Thin flexible strip is held flat by suction on a platform 716 x 260 mm, and a chamber under it must lead the vacuum of about 7 kPa from one valve to all its holes. From the platform's middle and its underside (z = 0), there are 21 x 8 holes of 1.5 mm at 30 mm pitch, the long rows along x; the valve screws in from below at x = -110, y = 0, with a G1/2 thread 9 mm long, and hangs there with its hose. Walls at x = ±343 mm, moving uprights at y = ±131 and moving cross bars at z = -41.5 limit the room, and 120 chambers are needed a year.

All 168 holes have to be fed from one port without leaks. I mill the channels into a 6061 plate, anodise it and bond it under the platform, so that the platform itself is the lid.

Each row of holes has its own channel, 14 mm wide and 6 mm deep. That is 84 mm² for 21 holes of 1.77 mm², or 37 mm² together, so the channel hardly throttles the far ones. Lands 16 mm wide between the channels take the adhesive.

A cross channel 28 mm wide joins the rows at the port. Each half of it feeds four rows: 168 mm² for 148 mm² of holes.

The plate is 16 mm thick. Under the channels 10 mm remain, which hold the valve's 9 mm thread. At 676 x 256 mm it keeps 5 mm from the walls and 3 mm from the uprights.

CAD program (OpenSCAD, mm):

```openscad
// Plenum. Bonded airtight under the platform: a channel under each row of suction holes, all fed from one port.
// Heights count from the floor here, so the platform's underside lies at z = 892, not at 0.

$fn = 96;
eps = 0.01;

LINE = 900;  // height of the strip, which lies on the platform's top
TABLE_Z = [LINE - 8, LINE];
PLATFORM_HALF = 130;
PLENUM_X = 338;
PLENUM_Z = [TABLE_Z[0] - 16, TABLE_Z[0]];
SUCTION_PITCH = 30;
CHANNEL_DEPTH = 6;
SUCTION_PORT = [-110, 0, PLENUM_Z[0]];
G_HALF = 20.955;

function row(count, pitch, middle = 0) =
    [for (k = [0 : count - 1]) middle + (k - (count - 1) / 2) * pitch];

module slot(length, width) {
    hull()
        for (side = [-1, 1])
            translate([side * (length - width) / 2, 0])
                circle(d = width);
}

module channels() {
    for (y = row(8, SUCTION_PITCH))
        translate([0, y])
            slot(21 * SUCTION_PITCH, 14);
    translate([SUCTION_PORT[0], 0])
        square([28, 7 * SUCTION_PITCH], center = true);
}

difference() {
    translate([-PLENUM_X, -(PLATFORM_HALF - 2), PLENUM_Z[0]])
        cube([2 * PLENUM_X, 2 * (PLATFORM_HALF - 2), PLENUM_Z[1] - PLENUM_Z[0]]);

    translate([0, 0, PLENUM_Z[1] - CHANNEL_DEPTH])
        linear_extrude(CHANNEL_DEPTH + eps)
            channels();

    translate(SUCTION_PORT - [0, 0, eps])
        cylinder(d = G_HALF, h = PLENUM_Z[1] - PLENUM_Z[0] + 2 * eps);
}
```
